This is the tread of a small indoor robot car, which steers by driving its two wheels at different speeds, so it has to grip while it is also scrubbed sideways. It fits a plastic rim 38.6 mm in diameter and 9.6 mm wide, with a rib round the middle, 3.6 mm wide at its foot and 0.5 mm high. The axle is 21.5 mm above the floor. Each wheel carries about 0.5 N in use and must push with 0.37 N without slipping; a hand on the car can bring 8.5 N. It must be fitted without glue. The need is 40,000 a year.

Pushing 0.37 N with 0.5 N on the wheel asks for a friction of about 0.75, so I choose natural rubber, pressed in a mould that parts in the tread's middle groove.

The ring is moulded 42.2 mm outside and 9.6 mm wide, like the rim. Its bore is 37.8 mm, so fitting stretches it by 0.8 / 37.8 = 2 per cent. That grips the rim without glue, and a groove in the bore drops over the rib and stops the tyre from walking off in turns. Rubber stretches enough to be stripped off the mould's core in spite of that groove.

The stretch also carries the tread outward: a ring moulded at 43 mm, twice the axle height, would measure about 43.7 mm on the rim, and the axle would stand almost 0.4 mm too high. So I mould the outside at 42.2 mm, which grows to 43 mm on the rim.

The tread has two rows of 30 grooves, 1.1 mm wide, slanted by 30 degrees in opposite directions and set half a pitch apart, so some rubber is always on the floor. Under the tread grooves at least 0.9 mm of rubber is left over the rib.

CAD program (FreeCAD, mm):

```python
"""Tyre."""

import math
import FreeCAD as App
import Part
from FreeCAD import Vector

TYRE_R, TYRE_W, TYRE_STRETCH = 21.1, 9.6, 0.4  # as moulded; on the rim the radius grows to the axle height, 21.5
TREADS, TREAD_SLANT, GROOVE_W, GROOVE_DEPTH = 30, 30, 1.1, 0.7
RIM_R = 19.3
BEAD_W, BEAD_H = 3.6, 0.5  # rib on the rim that keeps the tyre on

ORIGIN, X, Z = Vector(0, 0, 0), Vector(1, 0, 0), Vector(0, 0, 1)


def outline(corners):
    """A face on the XZ plane from corners (x, z) or (x, z, radius)."""
    points, ends = [Vector(c[0], 0, c[1]) for c in corners], []
    for k, corner in enumerate(corners):
        p, r = points[k], corner[2] if len(corner) > 2 else 0
        if not r:
            ends.append((p, None, p))
            continue
        a, b = (points[k - 1] - p).normalize(), (points[(k + 1) % len(points)] - p).normalize()
        half = a.getAngle(b) / 2
        reach = r / math.tan(half)
        ends.append((p + a * reach, p + (a + b).normalize() * (r / math.sin(half) - r), p + b * reach))
    edges = []
    for (start, middle, end), following in zip(ends, ends[1:] + ends[:1]):
        if middle is not None:
            edges.append(Part.Arc(start, middle, end).toShape())
        if (following[0] - end).Length > 1e-6:
            edges.append(Part.LineSegment(end, following[0]).toShape())
    return Part.Face(Part.Wire(edges))


def turned(profile):
    """A solid revolved about z from corners (r, z)."""
    return outline(profile).revolve(ORIGIN, Z, 360)


seat, bead, middle = RIM_R - TYRE_STRETCH, (TYRE_W - BEAD_W) / 2, TYRE_W / 2
tyre = turned([(seat, 0), (TYRE_R - 0.3, 0, 0.8), (TYRE_R, middle - 2, 8), (TYRE_R, middle - 0.35), (TYRE_R - GROOVE_DEPTH, middle - 0.25), (TYRE_R - GROOVE_DEPTH, middle + 0.25),
               (TYRE_R, middle + 0.35), (TYRE_R, middle + 2, 8), (TYRE_R - 0.3, TYRE_W, 0.8), (seat, TYRE_W), (seat, TYRE_W - bead),
               (seat + BEAD_H, TYRE_W - bead - BEAD_H), (seat + BEAD_H, bead + BEAD_H), (seat, bead)])

depth, length = 2 * GROOVE_DEPTH + 0.4, middle / math.cos(math.radians(TREAD_SLANT)) + 0.4
for way in (1, -1):  # two rows of slanted grooves, half a pitch apart
    groove = Part.makeBox(depth, GROOVE_W, length, Vector(-depth / 2, -GROOVE_W / 2, -length / 2))
    groove.rotate(ORIGIN, X, way * TREAD_SLANT)
    groove.translate(Vector(TYRE_R + 0.1, 0, middle + way * TYRE_W / 4))
    tyre = tyre.cut([groove.rotated(ORIGIN, Z, way * 90 / TREADS + k * 360 / TREADS) for k in range(TREADS)])

result = tyre.removeSplitter()
Part.show(result)
```
